At each pivot of an air-balanced arm, a link swings between two fixed cheeks. The pin that joins them is needed 240 times a year.

Datum: the middle between the cheeks.
- Cheeks 12 thick, from 60 to 72 on either side, with 30 mm bores.
- The link turns on two needle bearings without inner rings, for a 30 mm shaft. Each is 38 wide and centred 34.6 from the datum.
- A plate 5 thick is screwed on the outside of one cheek. Its straight edge lies 10.5 from the pin's axis. It must keep the pin from turning and from sliding out.
- The pin goes in and out by hand, from the side of that plate.
- Load: 24 kN across the pin, shared by both bearings, or a couple of 1.9 kN m between them.
- Grease lubrication; 200,000 swings.

The needles run straight on the pin, so its surface is a bearing race and its core must stay tough. That calls for 16MnCr5, turned, case-hardened to 60 HRC over the races and ground.

Under 24 kN each bearing pushes with 12 kN, 31 mm from the middle of its cheek. That gives 377 N m, or 143 MPa in a 30 mm pin. The couple gives 27 kN per bearing and about 171 MPa. Even added together, they leave a margin in this steel.

The diameter is 30 h6, so 29.987 to 30.000, because it is the needles' race. A pin of 29.96 would slide in plain 30 mm bores, but it would be at least 0.027 too thin for the needles. The play belongs in the cheeks instead: their designer is asked to bore them to 30 F7, which is 30.020 to 30.041. That leaves a play of 0.020 to 0.054, so the pin still goes in by hand. Both ends are chamfered by 1 mm to find the bores.

The pin is 156 long: flush with one cheek and 12 proud of the other. In the proud end is a slot 5.3 wide and 5 deep, with a flat floor. The keeper plate drops into it and stops both sliding and turning. The slot lies outside the cheek, where the pin isn't bent, and its corners are rounded to 0.5.

CAD program (FreeCAD, mm):

```python
"""Pivot pin."""

import FreeCAD as App
import Part
from FreeCAD import Vector

CHEEK_T = 12
CHEEK_GAP = 120
CHEEK_Y = CHEEK_GAP / 2 + CHEEK_T
PIN_D = 30
PIN_UNDERSIZE = 0.007  # the middle of 30 h6, as the needles run on the pin; the cheeks' bores, 30 F7, give the play
PIN_PROUD = 12
KEEPER_T = 5
KEEPER_BITE = 5
KEEPER_SLOT, KEEPER_SLOT_R = (CHEEK_Y - 0.1, KEEPER_T + 0.3), 0.5  # its place along the pin, its width and its corners

d = PIN_D - PIN_UNDERSIZE
pin = Part.makeCylinder(d / 2, 2 * CHEEK_Y + PIN_PROUD, Vector(0, 0, -CHEEK_Y))
pin = pin.makeChamfer(1, [e for e in pin.Edges if isinstance(e.Curve, Part.Circle)])

slot = Part.makeBox(PIN_D, 2 * PIN_D, KEEPER_SLOT[1], Vector(PIN_D / 2 - KEEPER_BITE, -PIN_D, KEEPER_SLOT[0]))
slot = slot.makeFillet(KEEPER_SLOT_R, [e for e in slot.Edges if e.BoundBox.YLength > PIN_D])

result = pin.cut(slot)
Part.show(result)
```
